A navigation scanner of 0.8 kg sits high on a mast, in front of a cross tie, and needs something to stand on. Use the scanner's vertical axis as datum. Its three feet are M6 levelling screws put in from below, each through a spring tube 32 mm across: two feet are 42 mm to either side and 34 mm behind the axis, the third is 42 mm ahead. The tie is flat bar on edge, 12 mm thick, with its front face 55 mm behind the axis. Its underside has M6 threads 61 mm behind the axis and 55 mm to each side. An amber beacon of 0.1 kg hangs below on the axis, by a hollow M12 stud that also takes its cable. The scanner mustn't nod. The tie's underside is 1,685 mm above the floor, so people can reach the plate standing. 150 a year.

A flat plate screwed under the tie does all of this without a bend. I laser-cut it from 6 mm S235, then tumble and paint it. As a cantilever of 61 mm under 9 N it sags by about a thousandth of a millimetre, so the levelling screws set the scanner's attitude.

It is 150 mm wide at the tie, which puts 20 mm of plate outside each fixing screw, and it reaches 4 mm past the tie's rear face. Ahead of the two rear feet it narrows to suit the single front foot. The front edge lies 66 mm ahead of the axis, 8 mm beyond the spring tube. The front corners are rounded to 20 mm.

Five 6.6 mm holes take the feet and the fixing screws, and a 12.5 mm hole on the axis takes the beacon's stud.

The part in CadQuery (millimetres):

```python
"""Scanner plate."""

import cadquery as cq

SHEET = 6
TIE_T = 12
COLLAR_Y = -195
NAV_Y = -250
NAV_PLATE_W = 150
NAV_PLATE_SCREWS = 110
NAV_FEET = [(-42, 34), (42, 34), (0, -42)]
CLEAR = {3: 3.4, 4: 4.5, 5: 5.5, 6: 6.6, 8: 9, 10: 11, 12: 13.5, 16: 17.5, 20: 22}
SIDES = (1, -1)


def mirrored(half):
    """A right half of corners, and its left half after it."""
    return half + [(-x, y) for x, y in half[::-1]]


rear = COLLAR_Y + TIE_T + 4 - NAV_Y
plate = (
    cq.Workplane("XY")
    .polyline(mirrored([(NAV_PLATE_W / 2, rear), (NAV_PLATE_W / 2, 10), (32, -66)]))
    .close()
    .extrude(SHEET)
    .edges("|Z").edges("not >Y").fillet(20)
    .edges("|Z").edges(">Y").fillet(5)
    .faces(">Z").workplane(origin=(0, 0, 0))
    .pushPoints(NAV_FEET + [(s * NAV_PLATE_SCREWS / 2, COLLAR_Y + TIE_T / 2 - NAV_Y) for s in SIDES])
    .hole(CLEAR[6])
    .pushPoints([(0, 0)])
    .hole(12.5)
)

result = plate
```
